A valve's gate is pushed down and pulled up 109 mm by this rod, which doesn't turn. Heights are from the port's centre, shut. The gate is 7.5 mm thick, its top edge is at 221 mm, and two shoulder screws, 8 mm in diameter and 20 mm long in the shoulder, cross it at 193 and 208 mm. A gland below reaches 172 mm. The rod runs in a turning brass nut with a left-hand 3/4-6 Acme thread between 358 and 385 mm; the nut's top is at 415.5 mm, and the rod's end must show above it even when shut. Thrust reaches 10.3 kN either way. The rod stands in the open and is hosed down, and 1,500 are needed a year.

The rod is cold-drawn 304 bar with a proof stress of at least 350 MPa. Bar of 19.05 mm needs turning only for the thread and the end chamfers.

At the thread's 14.3 mm root, 10.3 kN gives 64 MPa. The fork is the weak place. Its 8 mm slot and 8.3 mm cross holes leave 51 mm² in the two cheeks, so 203 MPa.

The slot runs from the lower end, at 184 mm, to 221.1 mm, just over the gate's top edge. It is open right across, so a disc cutter can make it.

The thread starts at about 242 mm. At full lift that is 351 mm, still below the nut's thread, so the nut never runs onto plain bar. The top ends at 421 mm, 5.5 mm above the nut when shut, with a 2.5 mm chamfer to start the nut.

The model, in CadQuery:

```python
"""Stem."""

import math
import cadquery as cq

INCH = 25.4
GATE_TOP = 221
STEM_D, LEAD, FLANK, THREAD_TIP = 0.75 * INCH, INCH / 6, 14.5, 1.5
STEM_ROOT = 14.3
STEM_Z, THREAD_Z, STEM_TOP, STEM_CHAMFER = 184, 242, 421, 2.5
CLEVIS_ZS = (193, 208)
CLEVIS_PIN = 8
CLEVIS_HOLE, CLEVIS_SLOT, CLEVIS_TOP = CLEVIS_PIN + 0.3, 8, GATE_TOP + 0.1  # the play lets the gate find its seat


def acme_groove(floor_r, mouth_r, first, last):
    """The turns of a left-hand groove whose middle crosses +x at height first, up to last."""
    half = THREAD_TIP / 2 + abs(mouth_r - floor_r) * math.tan(math.radians(FLANK))
    path = cq.Wire.makeHelix(LEAD, LEAD, floor_r, lefthand=True)
    turn = (
        cq.Workplane("XZ")
        .polyline([(floor_r, -THREAD_TIP / 2), (mouth_r, -half), (mouth_r, half), (floor_r, THREAD_TIP / 2)])
        .close()
        .sweep(cq.Workplane(obj=path), isFrenet=True)
        .val()
    )
    return cq.Workplane("XY").newObject(
        [turn.moved(cq.Location((0, 0, first + k * LEAD))) for k in range(math.ceil((last - first) / LEAD))]
    )


stem = (
    cq.Workplane("XY", origin=(0, 0, STEM_Z))
    .circle(STEM_D / 2)
    .extrude(STEM_TOP - STEM_Z)
    .faces("<Z").edges().chamfer(1)
    .faces(">Z").edges().chamfer(STEM_CHAMFER)
)
stem = stem.cut(acme_groove(STEM_ROOT / 2, STEM_D / 2 + 0.3, THREAD_Z, STEM_TOP + LEAD / 2))

clevis_slot = cq.Workplane("XY", origin=(0, 0, STEM_Z)).box(
    CLEVIS_SLOT, STEM_D + 1, CLEVIS_TOP - STEM_Z, centered=(True, True, False)
)
clevis_holes = (
    cq.Workplane("YZ")
    .pushPoints([(0, z) for z in CLEVIS_ZS])
    .circle(CLEVIS_HOLE / 2)
    .extrude((STEM_D + 1) / 2, both=True)
)

result = stem.cut(clevis_slot).cut(clevis_holes)
```
